Join two tubes of the drone's landing gear at a right angle. Both are 16 mm outside, with their axes crossing. One, the brace, runs straight on through the joint and is not drilled there. The other, the crossbar, ends 11 mm from the brace's axis and has a cross hole for an M4 screw 27 mm from that axis, parallel to the brace.

The crossbar carries part of the tank and battery. At full thrust each joint sees up to 170 N downward and 10 N m of twist about the crossbar, and it must not work loose. It must also stay put along the brace. The next fitting on the brace starts 43 mm from the crossbar's axis. Rain, mud and spray reach it. Depot staff have hex keys. Yearly need: 800.

A round body on the crossbar's axis lets one lathe set-up do most of the work. It is 25 mm bar, 50 mm long, with a 16.1 mm socket that stops 11 mm from the brace's axis. A 16.1 mm hole drilled across takes the brace, and about 3 mm of metal is left between the two bores.

The twist decides the fixing. A screw alone would wear its hole, so the crossbar is bonded as well. The socket is 25 mm deep, which gives 1,257 mm² of bond. 10 N m on an 8 mm radius is 1,250 N, or 1 MPa. An M4 screw, clear in one wall and tapped in the other, backs up the glue.

The brace has no hole here, so an M5 set screw in the closed end bears on it, with 6 mm of thread. It holds the joint along the brace and can be loosened with a hex key. A nylon locking patch on its thread keeps it from shaking loose. Anodising suits the wet.

The part in CadQuery (millimetres):

```python
"""Bar tee."""

import cadquery as cq

CLEAR = {3: 3.4, 4: 4.5, 5: 5.5}
BAR_D = 16
BAR_SEAT = 11
BAR_SCREW = 27
BAR_TEE_D = 25
BAR_TEE_OUT = [(BAR_TEE_D / 2 - 1, 36), (BAR_TEE_D / 2, 35), (BAR_TEE_D / 2, -13), (BAR_TEE_D / 2 - 1, -14)]
BAR_TEE_IN = [(8.55, 36), (8.05, 35.5), (8.05, BAR_SEAT)]


def turned(profile):
    """Revolves (radius, place along the axis) corners."""
    return cq.Workplane("XZ").polyline(profile).close().revolve(360, (0, 0), (0, 1))


def cross_screw(z, d, outside):
    """Clear through the near wall of a round socket, tapped in the far one."""
    near = cq.Workplane("YZ", origin=(-outside / 2, 0, z)).circle(CLEAR[d] / 2).extrude(outside / 2)
    far = cq.Workplane("YZ", origin=(0, 0, z)).circle(d / 2).extrude(outside / 2 + 3)
    return near.union(far)


def cross_hole(z, d, outside):
    return cq.Workplane("YZ", origin=(0, 0, z)).circle(d / 2).extrude(outside / 2 + 1, both=True)


def make_bar_tee():
    bottom = BAR_TEE_OUT[-1][1]
    tap = cq.Workplane("XY", origin=(0, 0, bottom)).circle(5 / 2).extrude(10)
    return (
        turned([*BAR_TEE_OUT, (0, bottom), (0, BAR_SEAT), *BAR_TEE_IN[::-1]])
        .cut(cross_hole(0, BAR_D + 0.1, BAR_TEE_D))
        .cut(cross_screw(BAR_SCREW, 4, BAR_TEE_D))
        .cut(tap)
    )


result = make_bar_tee()
```
